Please design the nut on the drawbar's tail in our milling spindle, 300 a year. It holds down the tool's disc springs, centres the tail and shows three sensors where the drawbar is.

Heights count up from the nose face, with no tool in. The drawbar has a 16.16 shank up to a shoulder at 310, an M14 x 1.5 thread from 314 and its end at 353. A release rod must press on that end, not on the nut. The springs, 31.5 x 16.3, end at 306 and push up with at most 3.49 kN. Above 290 the shaft's bore is 32.2; it opens at 318.

The M8 inductive sensors look inward from a 49 mm circle, at 338, 335 and 329.5. They must come on after 1.5, 4.5 and 10 mm of downward travel and stay on to the end, at 10.5.

It spins at 11,900 rpm, is tightened from above and has to take trim screws for balancing.

One edge can serve all three sensors. The nut has a round rim, 48 across, whose lower edge lies at 339.5: 1.5, 4.5 and 10 mm above the sensors' middles. Being round, it reads the same at any shaft angle, with a gap of 0.5. The rim is 11.5 high. At full stroke its top is at 340.5, still 2.5 above the first sensor's middle, so that one stays on.

It is turned from 42CrMo4, since steel gives an inductive sensor its full range. Below the rim a boss of 32.16 runs in the shaft's bore with 0.04 of play, and 12 mm of it are inside with no tool in.

The thread is 22 long, of which 18 meet the drawbar's. Above it the bore opens to 16, so the tap need not cut to the top. The nut ends at 351, 2 mm short of the drawbar. Its top has two 5 mm spanner holes and four M4 holes for trim screws.

The model, in OpenSCAD:

```openscad
// Target nut.

$fn = 96;

EDGE = 0.5;  // break on turned edges
PLAY = 0.04;
COARSE_4 = 0.7;  // pitch of M4

GUIDE_D = 32.2;
DRAWBAR_D = 16.2;
TAIL_Z = 310;
STACK_TOP = 306;
TARGET_D = 48;
TARGET_Z = 339.5;
TARGET_TOP = 351;
CORNERS = [45:90:315];

BORE_D = 14;
BORE_TOP = TAIL_Z + 22;
MOUTH_D = 16;
HOLES_R = 19.5;

eps = 0.01;

// The turned body, its square outer corners chamfered.
module target() {
    guide_r = (GUIDE_D - PLAY) / 2;
    target_r = TARGET_D / 2;
    drawbar_r = DRAWBAR_D / 2;
    bore_r = BORE_D / 2;
    mouth_r = MOUTH_D / 2;

    rotate_extrude()
        polygon([
            // outside, from below
            [guide_r - EDGE, STACK_TOP],
            [guide_r, STACK_TOP + EDGE],
            [guide_r, TARGET_Z],
            [target_r - EDGE, TARGET_Z],
            [target_r, TARGET_Z + EDGE],
            [target_r, TARGET_TOP - EDGE],
            [target_r - EDGE, TARGET_TOP],
            // inside, from above
            [mouth_r + EDGE, TARGET_TOP],
            [mouth_r, TARGET_TOP - EDGE],
            [mouth_r, BORE_TOP],
            [bore_r, BORE_TOP],
            [bore_r, TAIL_Z],
            [drawbar_r, TAIL_Z],
            [drawbar_r, STACK_TOP + EDGE],
            [drawbar_r + EDGE, STACK_TOP]
        ]);
}

// A hole down from the origin.
module hole(d, depth) {
    translate([0, 0, -depth])
        cylinder(d = d, h = depth + eps);
}

// A blind thread has three pitches of core hole under it.
module tapped(d, depth, pitch) {
    hole(d, depth);
    hole(d - pitch, depth + 3 * pitch);
}

difference() {
    target();

    // spanner holes
    for (a = [0, 180])
        rotate([0, 0, a])
            translate([HOLES_R, 0, TARGET_TOP])
                hole(5, 6);

    // rear plane for trim screws
    for (a = CORNERS)
        rotate([0, 0, a])
            translate([HOLES_R, 0, TARGET_TOP])
                tapped(4, 6, COARSE_4);
}
```
